The tyre of a light indoor robot car has to grip smooth classroom floors and come off by hand for cleaning.

It sits on a rigid rim, 27 mm wide overall. The rim's seat is 48.6 mm in diameter and 24 mm wide, between two flanges of 51 mm. The rolling diameter must be 66 mm, because the car's ride height depends on it. Stay within 1.5 mm of the rim on either side, since bolt heads pass close by.

One tyre carries up to 2.7 N and drives with up to 2.4 N at the tread. No glue, please: pupils will swap tyres. Order quantity is 4,000 a year.

Natural rubber grips a smooth floor well and stretches enough to go over a flange by hand. It is pressed from a charge in a mould with a segmented tread ring.

The bore is 46.6 mm, 2 mm under the seat, so the beads sit with about 4 % stretch and need no glue. Passing the 51 mm flange takes 9 %. The beads' outer faces are 24 mm apart and fill the seat from flange to flange.

A load of 2.7 N doesn't need solid rubber. The tyre is a hollow shell, 1.8 mm thick under the tread and about 2.2 mm at the sides. It is open between the beads, so it can be stripped off the mould's core.

The tread stands 1 mm high in 24 rows of hooked blocks. The width is 27 mm, flush with the rim.

The part in CadQuery (millimetres):

```python
"""Tyre."""

import math
import cadquery as cq

SIDES = (-1, 1)  # left, right
TYRE_D, TYRE_W, TYRE_WALL = 66, 27, 1.8
TREAD_DEPTH, TREAD_ROWS, SHOULDER_R = 1, 24, 2.8
RIM_D = 51
RIM_SEAT = 48.6
FLANGE_T = 1.5
BEAD_GRIP = 2  # the tyre's bore is so much smaller than its seat


def tyre_section(depth, inside=False):
    """Half a slice through the tyre, from the bead out to so far under the tread."""
    bead, top = (RIM_SEAT - BEAD_GRIP) / 2, TYRE_D / 2 - depth
    side = TYRE_WALL + 0.4 if inside else 0
    start = FLANGE_T + TYRE_WALL + 0.4 if inside else FLANGE_T
    wall = [(bead, start), (RIM_D / 2 + 0.1, start), (RIM_D / 2 + (1.6 if inside else 0.3), side), (top, side)]
    outline = wall + [(r, TYRE_W - z) for r, z in wall[::-1]]
    section = (
        cq.Sketch()
        .polygon(outline + outline[:1])
        .vertices(">X")
        .fillet(max(SHOULDER_R - depth / 2 - side, 0.8))
        .reset()
    )
    return cq.Workplane("XZ").placeSketch(section)


row_pitch, edge = math.pi * TYRE_D / TREAD_ROWS, TYRE_W / 2 - 0.5
# Tread blocks as (round, across): a C and its tongue on each shoulder, and two hooks that interlock in the middle
shoulder = [(-3.8, edge), (-3.8, 7), (-2.4, 5.8), (2.4, 5.8), (3.8, 7), (3.8, edge), (1.9, edge), (1.9, 7.8), (-1.9, 7.8), (-1.9, edge)]
tongue = [(-0.9, edge), (-0.9, 8.8), (0.9, 8.8), (0.9, edge)]
hook = [(1.7, -1.6), (1.7, 3.6), (0.5, 4.8), (-4.8, 4.8), (-6, 3.6), (-6, 2.6), (-1.7, 2.6), (-1.7, -1.6), (-0.4, -1.6), (-0.4, 2.4), (0.4, 2.4), (0.4, -1.6)]
blocks = cq.Workplane()
for side in SIDES:
    for outline, shift in ((shoulder, 0), (tongue, 0), (hook, row_pitch / 4)):
        middle = sum(s for s, w in outline) / len(outline)
        turn = math.degrees((side * (middle + shift) + (side + 1) * row_pitch / 4 * (outline is not hook)) / (TYRE_D / 2))
        block = (
            cq.Workplane("YZ", origin=(TYRE_D / 2 - 4, 0, 0))
            .polyline([(side * (s - middle), TYRE_W / 2 + side * w) for s, w in outline])
            .close()
            .extrude(5)
            .rotate((0, 0, 0), (0, 0, 1), turn)
        )
        blocks = blocks.union(block)
blocks = blocks.intersect(tyre_section(0).revolve(360, (0, 0), (0, 1)))
tread = (
    cq.Workplane("XY")
    .polarArray(0, 0, 360, TREAD_ROWS)
    .eachpoint(lambda loc: blocks.val().moved(loc))
)

rings = (  # two fine rings on each side wall
    cq.Workplane("XZ")
    .pushPoints([(r, z) for r in (27, 28.2) for z in (0, TYRE_W)])
    .rect(0.5, 0.4)
    .revolve(360, (0, 0), (0, 1))
)
tyre = (
    tyre_section(TREAD_DEPTH)
    .revolve(360, (0, 0), (0, 1))
    .union(tread)
    .cut(tyre_section(TREAD_DEPTH + TYRE_WALL, inside=True).revolve(360, (0, 0), (0, 1)))  # a hollow shell
    .cut(rings)
)

result = tyre
```
